- Carries a removable capping head in front of a lift; users slide the head on and off by hand.
- Datum: middle of the tool row, on the floor of the head's channel; Y rear, Z up. The shaft's axis is 33 mm to the right of the row.
- Head: channel 20 × 20 mm, Y −85 to 85, the rear 9 mm flaring 10° a side.
- Lock: a cam lever, 9.8 mm thick, turns on a 5 mm pull pin at Y −99, Z 10, and presses the head to the rear with 115 N. It bears on a padded bridge that stands across the front of the head's channel, 9.4 mm wide, Y −88 to −85; the pad's tail reaches Y −83.
- Lift carriage: groove 20 mm wide, Z −22 to 56, its packed face at Y 192; M5 threads at Z −16 and 43.
- Socket bracket: M3 in the top, 5 mm each side of the axis, Y 109.3, Z 26.
- Reflector: M3 in the left side, Y 126 and 136, Z 4.
- Load: 134 N upward at the row.
- Make 100 a year.

The head must go on easily yet not roll. The shaft is 19.9 mm square, 0.1 mm under its channel, with a chamfered nose. Its root flares like the channel, so the cam's 115 N wedges the head tight and takes out the play.

At the front, a 10 mm slot makes a fork for the lever, with the pin's hole reamed through both cheeks. The slot runs on to Y −81, 2 mm past the pad's tail, so that the fork straddles the bridge. The bridge can't pass the pin, so pin and lever come out before the head slides on or off.

Behind the head, the shaft deepens to 33 mm and ends in an upright ear, 12 mm thick and 78 mm high, which sits in the carriage's groove. Two M5 screws, 59 mm apart, hold it.

Milled from one piece of 6061, it has no joint that could slip. At the ear the moment is 134 N × 180 mm = 24 N m, or 7 MPa in the arm's 19.9 × 33 mm. Where the square shaft enters the head it is 134 × 85 = 11 N m, or 9 MPa. Stiffness counts more: the deep part bends about 0.06 mm at the row.

Black anodising protects the sliding faces.

The model, in CadQuery:

```python
"""Head shaft."""

import math
import cadquery as cq

PITCH = {2: 0.4, 2.5: 0.45, 3: 0.5, 4: 0.7, 5: 0.8, 8: 1.25}
CLEAR = {2: 2.2, 2.5: 2.9, 3: 3.4, 4: 4.5, 5: 5.5}
LEAD_IN = 0.3
COLUMN = (52, 144, 0)
CARRIAGE_BOTTOM = 307
CARRIAGE_TOP = 385
RIB_FRONT = -24
HEAD = (15, -70, 329)
BLOCK_TOP = 26
BLOCK_Y = 85
SHAFT_X, SHAFT_W, SHAFT_PLAY, FORK_END, FORK_GAP, FORK_LEAD = 33, 20, 0.1, -105, 10, 1.5
SEAT_L, SEAT_ANGLE = 9, 10  # the cam wedges the head onto the shaft's flared root, which leaves it no play to roll in
ARM_BOTTOM = -7
EAR_T = 12
EAR_SCREW_Z = (-16, 43)
EAR_SINK = 2
EAR_REAR = COLUMN[1] + RIB_FRONT + EAR_SINK - HEAD[1]
LEVER_AT = (SHAFT_X, -99, 10)
PULL_PIN_D = 5
DSUB_GAP = 8.3
DSUB_FOOT = [(-5, -16), (5, -16)]
REFLECTOR_SCREWS_Y = (126, 136)
REFLECTOR_SCREW_Z = 4


def block(x0, x1, y0, y1, z0, z1):
    return cq.Workplane("XY").box(x1 - x0, y1 - y0, z1 - z0, centered=False).translate((x0, y0, z0))


def tapped(body, plane, points, m, depth):
    """Blind threads, with the tapping drill three pitches deeper."""
    return (
        body.copyWorkplane(cq.Workplane(plane))
        .pushPoints(points)
        .cboreHole(round(m - PITCH[m], 2), m, depth, depth + 3 * PITCH[m])
    )


def shaft_plan(z, width, start, end, lead):
    """The head shaft from above: it flares toward the head's rear face."""
    slope = math.tan(math.radians(SEAT_ANGLE))
    half, root = width / 2, BLOCK_Y - SEAT_L + (width - SHAFT_W) / 2 / slope
    flank = [(half - lead, start), (half, start + 2 * lead), (half, root), (half + (end - root) * slope, end)]
    points = [(SHAFT_X + x, y) for x, y in flank] + [(SHAFT_X - x, y) for x, y in flank[::-1]]
    return cq.Workplane("XY", origin=(0, 0, z)).polyline(points).close()


SEAT_END, SHOULDER_Y, SHAFT_LEFT = BLOCK_Y + 0.5, BLOCK_Y + 4, SHAFT_X - (SHAFT_W - SHAFT_PLAY) / 2

width, ear, low, high = SHAFT_W - SHAFT_PLAY, EAR_REAR - EAR_T, CARRIAGE_BOTTOM - HEAD[2], CARRIAGE_TOP - HEAD[2]

# Sliding shaft, with its end rounded above and below
rounded = block(SHAFT_X - SHAFT_W, SHAFT_X + SHAFT_W, FORK_END, EAR_REAR, SHAFT_PLAY, SHAFT_W).edges("|X").fillet(3)
shaft = shaft_plan(SHAFT_PLAY, width, FORK_END, SEAT_END, FORK_LEAD).extrude(width).intersect(rounded)

# Arm and ear; a third number rounds a corner
corners = [
    (BLOCK_Y, SHAFT_PLAY, 0),
    (SHOULDER_Y, SHAFT_PLAY, 3.5),
    (SHOULDER_Y, ARM_BOTTOM, 0),
    (ear, ARM_BOTTOM, 3.5),
    (ear, low, 2),
    (EAR_REAR, low, 0),
    (EAR_REAR, high, 0),
    (ear, high, 2),
    (ear, BLOCK_TOP, 8),
    (SHOULDER_Y, BLOCK_TOP, 0),
    (SHOULDER_Y, SHAFT_W, 3.5),
    (BLOCK_Y, SHAFT_W, 0),
]
arm = (
    cq.Workplane("YZ", origin=(SHAFT_X, 0, 0))
    .polyline([(y, z) for y, z, r in corners])
    .close()
    .extrude(width / 2, both=True)
)
for y, z, r in corners:
    if r:
        arm = arm.edges("|X").edges(cq.selectors.NearestToPointSelector((SHAFT_X, y, z))).fillet(r)
shaft = shaft.union(arm)

# Fork
fork = block(SHAFT_X - FORK_GAP / 2, SHAFT_X + FORK_GAP / 2, FORK_END - 5, 4 - BLOCK_Y, 0, SHAFT_W)
shaft = shaft.cut(fork.edges("|Z").fillet(3.5))

# Pull pin seat, with a lead-in
shaft = (
    shaft.copyWorkplane(cq.Workplane("YZ", origin=(SHAFT_X + width / 2, 0, 0)))
    .pushPoints([LEVER_AT[1:]])
    .cskHole(PULL_PIN_D, PULL_PIN_D + 2 * LEAD_IN, 90, SHAFT_W)
)

# Ear screws
shaft = (
    shaft.copyWorkplane(cq.Workplane("XZ", origin=(0, ear, 0)))
    .pushPoints([(SHAFT_X, z) for z in EAR_SCREW_Z])
    .hole(CLEAR[5], EAR_T)
)

# Threads for the D-sub foot and the reflector
top = cq.Plane(origin=(0, 0, BLOCK_TOP), xDir=(1, 0, 0), normal=(0, 0, 1))
shaft = tapped(shaft, top, [(SHAFT_X + x, BLOCK_Y + DSUB_GAP - y) for x, y in DSUB_FOOT], 3, 6.5)
left = cq.Plane(origin=(SHAFT_LEFT, 0, REFLECTOR_SCREW_Z), xDir=(0, 1, 0), normal=(-1, 0, 0))
shaft = tapped(shaft, left, [(y, 0) for y in REFLECTOR_SCREWS_Y], 3, 7)

result = shaft
```
